- Leads heat from a motor controller board down into a drone's aluminium floor plate. Datum: craft centre on the plate's top face, x forward.
- The board is 66 x 61 mm, centred, with its underside 4 mm up. Parts on that side stand 1 mm tall, and its battery pads are at x = -28.8.
- A soft insulating pad of 6 W/mK fills the space between board and spreader. Heat-conducting adhesive joins the spreader to the plate.
- M3 nuts, 6.3 mm across and 1.5 mm high, stand on the plate at (±15.25, ±15.25) and (±31.8, ±31.8).
- The plate is hollowed below, with only 1 mm of skin in places.
- Heat: 24 W in loaded hover. No airflow.
- 1,200 a year.

Where the floor is only 1 mm thick, heat spreads badly sideways. A flat aluminium sheet on top carries it across to the solid metal. I rout it from 1.5 mm 6061-T6, the height of the nuts, so the pad lies on one level.

That leaves 2.5 mm for the pad, enough for 1 mm parts to sink in. Over 54 x 60 mm the pad's resistance is 0.0025 / (6 x 0.00324) = 0.13 K/W, about 3 K at 24 W. The sheet itself adds almost nothing.

It runs back to x = -32.5, to lie under the battery pads. Four 7 mm holes go over the inner nuts, with 0.35 mm all round. These are self-clinching nuts, which may be 0.25 mm over size: in a 6.5 mm hole, one of 6.55 mm would hold the sheet off the plate, but here it still has 0.2 mm all round. The corners have 7 mm radius, and the rear ones need it: they clear the outer nuts by 0.7 mm. Black anodising adds an insulating skin under the board.

The model, in build123d:

```python
"""Heat spreader. Lies round the stack's four nuts, and leads the speed controller's heat into the main plate and the arms"""

from build123d import *

STACK = 30.5  # M3 flight stack pattern
ESC_SIZE = (66, 61)
SPREADER_SIZE, SPREADER_T, SPREADER_HOLE = (54, 60), 1.5, 7  # the holes clear nuts that are 0.25 over size
SPREADER_BACK, SPREADER_R = 0.5 - ESC_SIZE[0] / 2, 7  # it reaches under the battery pads and the shunts; its corners clear the arm bolts' nuts


def both_sides(x, y):
    return [(x, -y), (x, y)]


def four(x, y):
    return both_sides(x, y) + both_sides(-x, y)


STACK_BOLTS = four(STACK / 2, STACK / 2)
thickness = SPREADER_T

with BuildPart() as sheet:
    with BuildSketch():
        with Locations((SPREADER_BACK + SPREADER_SIZE[0] / 2, 0)):
            RectangleRounded(*SPREADER_SIZE, SPREADER_R)
    extrude(amount=thickness)
    with Locations(STACK_BOLTS):
        Hole(SPREADER_HOLE / 2)

result = sheet.part
```
